Needed: 20,000 a year of a wheel for the second stage of a servo's gearbox. Heights are in millimetres from its underside.

- Driven by an 11-tooth pinion: module 0.3, 20° pressure angle, shift +0.45, axis 9.20 away, teeth from -0.5 to 2.0; reduction about 4.5:1
- Passes its torque to a coaxial 10-tooth pinion of module 0.4, 20° pressure angle and shift +0.4, whose turned-down end, 4.5 across, lies at 4.25 to 6.25 and is pressed in
- A fixed post, 6.4 across, stands on the same axis up to 4.15
- On the driving axis another gear, 6.4 across, starts at 2.05; a wheel 14.9 across starts at 6.75; another, 14.2 across, ends at -0.5
- Stall torque 0.26 N m
- Greased

The neighbours ask for a wide rim low down and a narrow top, with a hollow for the post: a hat.

The rim has 50 teeth, is 15.4 mm across and only 1.6 mm thick, so it ends 0.45 mm below the gear on the driving axis. Above it the crown is 10 mm across. That gear's tips come within 6 mm of this axis, so the crown's 5 mm radius passes with 1 mm to spare.

The hollow is 8.4 mm across and leaves 1 mm round the post and 0.8 mm of crown wall. A 1.8 mm web closes the top, with a toothed hole that grips the pinion's end and carries torque by shape.

The teeth see 0.26 / 0.0075 = 35 N. On such small flanks that is about 1,350 MPa of line contact, so the wheel is 16MnCr5: turned from both sides, broached, hobbed and case-hardened.

The model, in build123d:

```python
"""Hat wheel."""

from functools import cache
from math import acos, cos, pi, radians, sin, tan
from typing import NamedTuple
from build123d import *

DRAFT = 0.7
LEAD_IN = 0.3


class Gear(NamedTuple):
    module: float
    teeth: int
    shift: float
    backlash: float = 0
    pressure_angle: float = 20

    @property
    def tip_d(self):
        return self.module * (self.teeth + 2 + 2 * self.shift)

    @property
    def root_d(self):
        return self.module * (self.teeth - 2.5 + 2 * self.shift)


class Pinion(NamedTuple):
    """A pinion whose end is turned down to a stub, which is pressed into the toothed hole of its wheel."""
    gear: Gear
    length: float
    stub_d: float
    stub_length: float
    pilot_d: float
    bore_d: float


ROOT_ROUND, FLANK_KNEE = 0.45, 0.3  # the round of a root rises so many modules; a flank's two arcs meet at this share of its height
FIRST_PINION, HAT_WHEEL = Pinion(Gear(0.3, 11, 0.45), 3.7, 3.6, 1.2, 3.1, 2.03), Gear(0.3, 50, -0.28, 0.04)
HAT_PINION = Pinion(Gear(0.4, 10, 0.4), 4.8, 4.5, 2, 3.7, 2.02)
THIRD_PINION = Pinion(Gear(0.5, 10, 0.4), 7, 5.6, 2.3, 4.6, 2.02)
FIRST_FACE = 1.1
HAT_FACE = 1.6
HAT_CROWN_D, HAT_ROOM_D, HAT_WEB = 10, 8.4, 1.8
PRESS = 0.02
THRUST_PLAY = 0.05
GEAR_GAP = 0.5
BUSH_FLANGE = 0.3
DECK_FLOOR = 22.5
FIRST_PINION_Z = DECK_FLOOR + BUSH_FLANGE + THRUST_PLAY
FIRST_WHEEL_Z = FIRST_PINION_Z + FIRST_PINION.stub_length - FIRST_FACE
THIRD_PINION_Z = FIRST_PINION_Z + FIRST_PINION.length + THRUST_PLAY
THIRD_PINION_TOP = THIRD_PINION_Z + THIRD_PINION.length
THIRD_WHEEL_Z = THIRD_PINION_TOP - THIRD_PINION.stub_length
HAT_WHEEL_Z = FIRST_WHEEL_Z + FIRST_FACE + GEAR_GAP
HAT_HEIGHT = THIRD_WHEEL_Z - GEAR_GAP - HAT_WHEEL_Z
STANDING = (Align.CENTER, Align.CENTER, Align.MIN)


def level(z0, z1=None):
    """The plane at height z0, facing toward z1."""
    return Plane((0, 0, z0), x_dir=(1, 0, 0), z_dir=(0, 0, -1 if z1 is not None and z1 < z0 else 1))


def post(places, d, z0, z1, mode=Mode.ADD, draft=DRAFT):
    """Round bosses or holes, d across at z0 and narrowing toward z1."""
    end_d = d - 2 * abs(z1 - z0) * tan(radians(draft))
    cone(places, d, end_d, z0, z1, mode)


def cone(places, d0, d1, z0, z1, mode=Mode.ADD):
    with Locations(*[Pos(*place) * Location(level(z0, z1)) for place in places]):
        if d0 == d1:
            Cylinder(d0 / 2, abs(z1 - z0), align=STANDING, mode=mode)
        else:
            Cone(d0 / 2, d1 / 2, abs(z1 - z0), align=STANDING, mode=mode)


def bore(places, d, z0, z1, lead_in=0, draft=0):
    """Holes that open at z0, with a chamfer at the mouth."""
    post(places, d, z0, z1, Mode.SUBTRACT, draft)
    if lead_in:
        cone(places, d + 2 * lead_in, d - 2 * lead_in, z0, z0 + 2 * lead_in * (1 if z1 > z0 else -1), Mode.SUBTRACT)


def rim_at(part, z):
    """The outer edges of the flat faces at height z."""
    faces = part.faces().filter_by(Plane.XY).filter_by_position(Axis.Z, z - 0.001, z + 0.001)
    return [edge for face in faces for edge in face.outer_wire().edges()]


def polar(radius, angle):
    return radius * cos(angle), radius * sin(angle)


def half_tooth(gear, radius):
    """Half the angle that an involute tooth takes up at a radius."""
    pressure, pitch_r = radians(gear.pressure_angle), gear.module * gear.teeth / 2
    thickness = gear.module * (pi / 2 + 2 * gear.shift * tan(pressure)) - gear.backlash
    here = acos(min(1, pitch_r * cos(pressure) / radius))
    return thickness / (2 * pitch_r) + (tan(pressure) - pressure) - (tan(here) - here)


def toothed(gear, tip_d=None, root_d=None):
    """The outline of a spur gear with a tooth on +x and round roots, or its part between a tip and a root circle."""
    tip, root, pitch = (tip_d or gear.tip_d) / 2, (root_d or gear.root_d) / 2, 2 * pi / gear.teeth
    foot = root if root_d else root + ROOT_ROUND * gear.module
    knee = foot + FLANK_KNEE * (tip - foot)

    def flank(radius, side, k):
        return polar(radius, k * pitch + side * half_tooth(gear, radius))

    with BuildSketch() as outline:
        edges = []
        for k in range(gear.teeth):
            for side in (-1, 1):
                for low, high in ((foot, knee), (knee, tip)):
                    edges.append(Edge.make_three_point_arc(*[flank(radius, side, k) for radius in (low, (low + high) / 2, high)]))
            edges.append(Edge.make_three_point_arc(flank(tip, -1, k), flank(tip, 0, k), flank(tip, 1, k)))
            edges.append(Edge.make_three_point_arc(flank(foot, 1, k), polar(root, (k + 0.5) * pitch), flank(foot, -1, k + 1)))
        make_face(edges)
    return outline.sketch


def stub_hole(pinion):
    """The broached hole of a wheel, tight on the tips of its pinion's stub and half as tight on the flanks."""
    return toothed(pinion.gear._replace(backlash=PRESS / 2), pinion.stub_d - PRESS, pinion.pilot_d)


@cache
def make_hat_wheel():
    with BuildPart() as hat:
        extrude(toothed(HAT_WHEEL), HAT_FACE)
        post([(0, 0)], HAT_CROWN_D, HAT_FACE, HAT_HEIGHT, draft=0)
        chamfer(rim_at(hat, HAT_HEIGHT), LEAD_IN)
        bore([(0, 0)], HAT_ROOM_D, 0, HAT_HEIGHT - HAT_WEB, LEAD_IN)
        extrude(stub_hole(HAT_PINION), HAT_HEIGHT, mode=Mode.SUBTRACT)
    return hat.part


result = make_hat_wheel()
```
